- One ring closes each end of a servo motor's rotor core and gives up metal when the rotor is balanced.
- Datum: the core's end face.
- Shaft seat: 32.06 across. At the front, a 38 mm collar on the shaft stops the ring 2.5 from the core.
- Magnets lie on the core from radius 35 outwards. The ring must stay inside them and draw no flux from their ends.
- Fixed screw heads stand 3.7 from the front end face, on a 69 circle.
- Balancing takes up to 30 g mm from each end, by drilling.
- 3000 rpm, up to about 100 °C. No loose parts or chips near the magnets.
- Need: 20,000 a year.

Beside the magnets the ring should not be magnetic, so I use stainless steel 304. It is a flat washer, blanked in a compound die; only the bore is turned, for its fit.

The bore is 32 on a seat of 32.06. Warmed by 150 K it opens by about 0.08 and slips on, then grips without a key or screw.

At 69 across it ends 0.5 inside the magnets' seats and still puts metal far out, where drilling counts most. A flat-bottomed hole 5 across and 1.5 deep at radius 30 removes 0.23 g, or 7 g mm. Five side by side give about 33 g mm. They take a flat-bottomed drill or an end mill: an ordinary drill's point is 1.5 long and would run 0.5 into the core.

The thickness of 2.5 fills the gap to the collar and leaves 1.2 to the screw heads. A 0.3 chamfer on one side of the bore helps it on to the shaft.

The part in build123d (millimetres):

```python
"""Balance ring."""

from build123d import *

RING_D = 69
RING_T = 2.5
CORE_SEAT_D = 32


def outline(points, plane=Plane.XY):
    """A sketch through corners (x, y) or (x, y, radius)."""
    with BuildSketch(plane) as sketch:
        with BuildLine():
            Polyline(*[p[:2] for p in points], close=True)
        make_face()
        for x, y, *radius in points:
            if radius:
                fillet(sketch.vertices().sort_by_distance((x, y, 0))[0], radius[0])
    return sketch.sketch


def section(points):
    """A half section through corners (r, z), to revolve about z."""
    return outline(points, Plane.XZ)


bore = CORE_SEAT_D / 2
with BuildPart() as ring:
    revolve(section([(bore, 0), (RING_D / 2, 0), (RING_D / 2, RING_T), (bore + 0.3, RING_T), (bore, RING_T - 0.3)]), Axis.Z)

result = ring.part
```
